In a prosthetic hand, a rocking bar shares one pull between the index finger and the rest. It is made of two equal side plates, and this is the plate: 120 a year.

From the pivot: the bar rocks by 30° each way on a 4 mm steel pin. A second 4 mm pin, for the index cord, is 16 mm to one side; a third, for the other fingers, 20 mm to the other. All three are in one line. The outer two must sit fast in both plates and hold them together.

With the bar level, the pivot pulls with 540 N, the outer pins pull back with 300 N and 240 N, and each plate takes half. Parts 6 mm thick move between the plates, and fixed rails begin 5.4 mm from the middle plane, on both sides. On the index side the palm's wall is 20 mm from the pivot. Sweat may get in.

Each plate has the space from 3 to 5.4 mm off the middle plane. I use 2 mm sheet, which leaves 0.2 mm of play on each face. It is a flat outline with three holes, so it is cut by laser from 6061-T6 and the holes are reamed.

Bending peaks at the pivot: 150 N × 16 mm = 2,400 N mm. A hub of 5 mm radius with its hole has 2 × (10³ - 4.1³) / 60 = 31 mm³, so 77 MPa, under a third of the alloy's yield. The ends need less and shrink to 3.6 mm radius, with straight tangent edges between. That puts the index end 19.6 mm out, just inside the wall.

The outer holes are 3.98 mm, a press on their pins, which makes the two plates one bar. The pivot's is 4.1 mm and runs free. It bears 270 / (4 × 2) = 34 MPa on a moving pin, so the plate is anodised against wear.

The model, in CadQuery:

```python
"""Balance bar cheek."""

from math import acos, cos, degrees, radians, sin
import cadquery as cq

METAL_PRESS = 0.02
GUIDE_D = 4
BAR_ENDS, HUB_R = (-16, 20), 5
CHEEK_T, BAR_END_R, BAR_BORE = 2, 3.6, 4.1


def polar(r, angle, x=0):
    return (x + r * cos(radians(angle)), r * sin(radians(angle)))


def cheek_slope(x):
    """Degrees from +x to where a cheek's edge toward the end at x leaves the hub."""
    return degrees(acos((HUB_R - BAR_END_R) / x))


left, right = BAR_ENDS
left_slope, right_slope = cheek_slope(left), cheek_slope(right)

plate = (
    cq.Workplane("XY")
    .moveTo(*polar(BAR_END_R, -right_slope, right))
    .threePointArc((right + BAR_END_R, 0), polar(BAR_END_R, right_slope, right))
    .lineTo(*polar(HUB_R, right_slope))
    .threePointArc((0, HUB_R), polar(HUB_R, left_slope))
    .lineTo(*polar(BAR_END_R, left_slope, left))
    .threePointArc((left - BAR_END_R, 0), polar(BAR_END_R, -left_slope, left))
    .lineTo(*polar(HUB_R, -left_slope))
    .threePointArc((0, -HUB_R), polar(HUB_R, -right_slope))
    .close()
    .extrude(CHEEK_T)
    .faces(">Z")
    .workplane(origin=(0, 0, 0))
    .hole(BAR_BORE)
    .pushPoints([(x, 0) for x in BAR_ENDS])
    .hole(GUIDE_D - METAL_PRESS)
)

result = plate
```
